Design the lower half of the surface float that carries a pool robot's battery, 20,000 a year, for sun, chlorinated water and rough paving. From a point on its underside 3.5 mm nearer the nose than the middle, with x toward the tail and z upward, the upper half meets it at a height of 33 mm on an outline of 281 × 218 mm with cut corners, and brings down a 1.5 mm tongue, which ends at 24 mm, round a dry room of 212 × 152 mm (corners 14 mm, centre 2 mm toward the nose), with a 3 mm O-ring on its outside below a shoulder at 30 mm; its eight screw bosses, for 3.5 mm screws, end at 45 mm, at x = ±33 and ±98 and y = ±90 mm. The pack is 146 × 134 × 22 mm, weighs 950 g and lies 22 mm toward the nose, and the robot's cable enters the dry room from the tail through an M12 fitting at y = −45, z = 15 mm, and may pull with 150 N.

Only the battery's room has to be dry, so the seal runs round that room and the case outside it floods and drains through sixteen 4 mm holes. The piece is moulded in ASA, with 3 mm outer walls.

- The seal wall leaves 2.3 mm for the 3 mm O-ring, about a fifth of squeeze. Its mouth flares to lead the ring in.
- Long straight walls would bow apart under that squeeze. Webs tie the wall to the case, and 43 ribs, 15 mm apart, rise behind the tongue and back it.
- A low frame locates the pack.
- Eight wells take the screws up to the bosses. They stand outside the seal, so no screw can leak into the dry room.
- The cable fitting clamps on the seal wall: 150 N on a 17 mm nut gives about 1.1 MPa. The nut lies under the tongue, where a corner turned upward would reach 24.8 mm and keep the float from shutting by 0.8 mm. Two ribs on the floor and a bar between them, all of which end at z = 6.4 mm, therefore keep one flat downward and so another upward, at 23.5 mm, 0.5 mm under the tongue. Without the bar a corner would fit between the ribs, and they would hold the opposite one against the tongue. A corner that turns down lands on this rest 8.6 mm below the nut's centre, so none rises past 23.6 mm, or 23.8 mm with the fitting's 0.1 mm of play in its hole. As the nut can't turn, the fitting is screwed into it, a little over four turns, gripped by its body between the seal wall and the tail while the float is open and the cable is free to turn along.

One slide forms the way for the cable. Everything else opens upward or downward.

CAD program (FreeCAD, mm):

```python
"""Float bottom."""

import math
import FreeCAD as App
import Part
from FreeCAD import Vector

WALL = 3
DRAFT = 1
CORNER_R = 1.5
RIB_R = 0.8
FLOAT_NOSE, FLOAT_TAIL, FLOAT_FLAT, FLOAT_HALF, FLOAT_H, FLOAT_BEVEL = -137, 144, 83, 109, 66, 18
FLOAT_MID = FLOAT_H / 2
CHEEK_RIM, CHEEK_PROUD = 2.5, 0.5  # the raised panel on each flank
HOLD = (-108, 104, 76, 14)  # the dry room inside the float
FLOAT_SCREWS = [(x, y) for x in (-98, -33, 33, 98) for y in (-90, 90)]
FLOAT_SEAT = 45
PACK_X = -22
PACK_SIZE = (146, 134)
BOOT_AT, SEAL_STEP = (-45, 15), 26
BOOT_NUT = 17  # across the flats of the cable fitting's nut
BACKING, BACKING_PITCH, BACKING_COUNTS = (8.3, 2.6), 15, (13, 9)  # depth and thickness of the ribs behind the seal, and how many stand along a flank and an end
FLOAT_DRAINS = [(x, y) for x in (-89, -65, -23, 0, 23, 65, 89) for y in (-83.5, 83.5)] + [(-116, 0), (112, 0)]

XY = App.Placement()
XZ = App.Placement(Vector(0, 0, 0), App.Rotation(Vector(1, 0, 0), 90))  # its normal is -y


def tan(degrees):
    return math.tan(math.radians(degrees))


def rect(x0, x1, y0, y1, r=0):
    return [(x0, y0, r), (x1, y0, r), (x1, y1, r), (x0, y1, r)]


def turns(corners):
    """Each corner of an outline with its radius, and the ways in and out."""
    points = [Vector(c[0], c[1], 0) for c in corners]
    for k, c in enumerate(corners):
        yield points[k], c[2] if len(c) > 2 else 0, (points[k] - points[k - 1]).normalize(), (points[(k + 1) % len(points)] - points[k]).normalize()


def inset(corners, by):
    """A counter-clockwise outline moved inward."""
    moved = []
    for p, r, a, b in turns(corners):
        q = p + Vector(-a.y - b.y, a.x + b.x, 0) * (by / (1 + a.dot(b)))
        moved.append((q.x, q.y, max(r - math.copysign(1, a.cross(b).z) * by, 0.3) if r else 0))
    return moved


def sketch(corners, plane=XY, offset=0):
    """A wire from corners (x, y) or (x, y, fillet radius)."""
    spans = []
    for p, r, a, b in turns(corners):
        half = math.acos(max(-1, min(1, a.dot(b)))) / 2
        reach = r * math.tan(half)
        span = [p - a * reach, p + (b - a).normalize() * (r / math.cos(half) - r), p + b * reach] if r else [p]
        spans.append([plane.multVec(q + Vector(0, 0, offset)) for q in span])
    edges = []
    for span, after in zip(spans, spans[1:] + spans[:1]):
        if len(span) > 1:
            edges.append(Part.Arc(*span).toShape())
        edges.append(Part.LineSegment(span[-1], after[0]).toShape())
    return Part.Wire(edges)


def stack(corners, rows, plane=XY):
    """A solid through one outline at rows of (height, inset)."""
    return Part.makeLoft([sketch(inset(corners, by), plane, z) for z, by in rows], True, True)


def drafted(corners, root, tip, draft=DRAFT):
    """A prism that has the outline at its root and narrows toward its tip."""
    return stack(corners, [(root, 0), (tip, abs(tip - root) * tan(draft))])


def prism(corners, start, end, plane=XY):
    return Part.Face(sketch(corners, plane, start)).extrude(plane.Rotation.multVec(Vector(0, 0, end - start)))


def peg(d, root, tip, at=(0, 0), draft=0.8):
    """A boss or core pin that is d across at its tip."""
    length = abs(tip - root)
    return Part.makeCone(d / 2 + length * tan(draft), d / 2, length, Vector(*at, root), Vector(0, 0, math.copysign(1, tip - root)))


def hole(d, start, end, at=(0, 0)):
    return Part.makeCylinder(d / 2, end - start, Vector(*at, start))


def creases(solid, least=60):
    """The edges at which two faces turn by so many degrees or more."""
    first, corners = {}, []
    for face in solid.Faces:
        for edge in face.Edges:
            if edge.Degenerated:
                continue
            middle = edge.valueAt((edge.FirstParameter + edge.LastParameter) / 2)
            normal = face.normalAt(*face.Surface.parameter(middle))
            other = first.setdefault(edge.hashCode(), normal)
            if math.degrees(normal.getAngle(other)) > least:
                corners.append(edge)
    return corners


def eased(room, r):
    """The room inside a shell with its creases and corners rounded, but for those of its mouth, which faces up."""
    mouth = max(edge.CenterOfMass.z for edge in room.Edges) - 0.1
    return room.makeFillet(r, [edge for edge in creases(room, 25) if edge.CenterOfMass.z < mouth])


def float_body(tail_r, wall=0):
    """Half of the float, from its parting at z = 0 upward."""
    side = [(FLOAT_NOSE - 1, -40), (FLOAT_TAIL + 1, -40), (FLOAT_TAIL - 1, FLOAT_MID, tail_r), (FLOAT_NOSE + 1, FLOAT_MID, 31)]
    flat, rim = FLOAT_FLAT - wall / 3, FLOAT_BEVEL * (1 + (1 - wall / 3) / (FLOAT_HALF - FLOAT_FLAT))
    rows = [(-FLOAT_HALF - 1, rim + wall * 1.25), (-flat, wall), (flat, wall), (FLOAT_HALF + 1, rim + wall * 1.25)]

    def between(half):
        return drafted(rect(-200, 200, -half, half), -1 if wall else 0, FLOAT_H, 1.5)

    body = stack(side, rows, XZ).common(between(FLOAT_HALF - wall))
    if wall:
        return body.removeSplitter()
    cheeks = prism(inset(side, FLOAT_BEVEL + CHEEK_RIM), -FLOAT_HALF - 1, FLOAT_HALF + 1, XZ).common(between(FLOAT_HALF + CHEEK_PROUD))
    return body.fuse(cheeks).removeSplitter()


def screw_well(at, mouth, seat, bore=8, wall=2, floor=3, shank=3.9):
    """A tube that runs from mouth up to seat with a screw's head at its bottom: the solid, and what is cut from it."""
    return peg(bore + 2 * wall, mouth + 1, seat, at), [peg(bore, mouth - 8, seat - floor, at), hole(shank, seat - floor - 1, seat + 1, at)]


def hold_plan():
    x0, x1, half, r = HOLD
    return rect(x0, x1, -half, half, r)


def float_half(top, wall=0):
    body = float_body(24 if top else 31, wall)
    return body.rotated(Vector(0, 0, 0), Vector(1, 0, 0), 0 if top else 180).translated(Vector(0, 0, FLOAT_MID))


def boot_way():
    start, end = FLOAT_TAIL + 5, HOLD[1] + 3.8
    return [
        Part.makeCylinder(12.2 / 2, 8, Vector(HOLD[1] - 2, *BOOT_AT), Vector(1, 0, 0)),
        Part.makeCone(18.4 / 2 + (start - end) * tan(0.8), 18.4 / 2, start - end, Vector(start, *BOOT_AT), Vector(-1, 0, 0)),
    ]


def float_webs(root, tip, start):
    """Webs from the seal wall to the case, which keep the wall pressed on its O-ring."""
    x0, x1, half, _ = HOLD
    plans = [rect(x - 1, x + 1, *sorted((y * (half + start), y * 101))) for x in (-80, -49, -16, 16, 49, 80) for y in (-1, 1)]
    plans += [rect(a, b, y - 1, y + 1) for a, b in ((x0 - 22, x0 - start), (x1 + start, x1 + 30)) for y in (-22, 22)]
    return [drafted(plan, root, tip, 0.65) for plan in plans]


def seal_backing():
    """Ribs that rise from the bottom's seal wall behind the top's, so that the O-ring cannot push the two apart. The boot takes the place of one."""
    x0, x1, half, _ = HOLD
    (depth, thick), low, high = BACKING, SEAL_STEP - 3.2, SEAL_STEP + 4
    side = [(-2, 0), (depth + 1, 0), (depth + 1, high), (2.5, high), (1.67, high - 1.5), (1.6, low, 1.2), (-2, low)]  # with a lead-in
    rib = prism(side, -thick, thick, XZ).common(drafted(rect(-3, depth, -thick / 2, thick / 2), WALL - 1, high + 1, 0.5))
    xs, ys = ([BACKING_PITCH * (k - (count - 1) / 2) for k in range(count)] for count in BACKING_COUNTS)
    places = [((x0 + x1) / 2 + x, y * half, -90 * y) for x in xs for y in (-1, 1)] + [(x0, y, 0) for y in ys] + [(x1, y, 180) for y in ys if y != BOOT_AT[0]]
    return [rib.rotated(Vector(0, 0, 0), Vector(0, 0, 1), turn).translated(Vector(x, y, 0)) for x, y, turn in places]


def nut_rests():
    """Two ribs under the cable fitting's nut, and a bar that keeps its corners out from between them. So one flat stays downward and another upward, clear of the top's tongue."""
    x, (y, z) = HOLD[1], BOOT_AT
    plans = [rect(x - 8, x + 1, y + side - 1, y + side + 1) for side in (-4.5, 4.5)] + [rect(x - 4, x - 2, y - 4.5, y + 4.5)]
    return [drafted(plan, WALL - 1, z - BOOT_NUT / 2 - 0.1, 0.5) for plan in plans]


wells = [screw_well(at, 0, FLOAT_SEAT, 7.4, 1.8) for at in FLOAT_SCREWS]
length, width = PACK_SIZE

bottom = float_half(False).cut(eased(float_half(False, WALL), CORNER_R)).removeSplitter()

seat = stack(hold_plan(), [(SEAL_STEP, -2.2), (SEAL_STEP + 3.8, -2.25), (FLOAT_MID, -3.4)])  # its mouth leads the O-ring in at 20 degrees
wall = stack(hold_plan(), [(1, -4.8), (FLOAT_MID - 0.3, -4.45)]).cut(stack(hold_plan(), [(0, -0.2), (SEAL_STEP + 1, -0.5)])).cut(seat)
cradle = drafted(rect(PACK_X - length / 2 - 2.3, PACK_X + length / 2 + 2.3, -width / 2 - 2.3, width / 2 + 2.3, 3), 1, 16).cut(
    drafted(rect(PACK_X - length / 2 - 0.45, PACK_X + length / 2 + 0.45, -width / 2 - 0.45, width / 2 + 0.45), 17, 0)
)
bottom = bottom.fuse([wall, cradle, *seal_backing()]).removeSplitter()  # seal wall and the pack's cradle
bottom = bottom.makeFillet(RIB_R, [edge for edge in creases(bottom) if edge.CenterOfMass.z < SEAL_STEP / 2])

inner = float_half(False, WALL / 2)
bottom = bottom.fuse([web.common(inner) for web in float_webs(WALL - 1, SEAL_STEP + 3, 2.8)]).removeSplitter()
bottom = bottom.fuse(nut_rests()).removeSplitter()
room = inner.fuse(float_half(True)).removeSplitter()
bottom = bottom.fuse([well.common(room) for well, _ in wells]).removeSplitter()
bottom = bottom.cut([tool for _, tools in wells for tool in tools])
bottom = bottom.cut(boot_way() + [hole(4, -1, 6, at) for at in FLOAT_DRAINS])  # the case outside the seal wall floods and drains

result = bottom.removeSplitter()
Part.show(result)
```
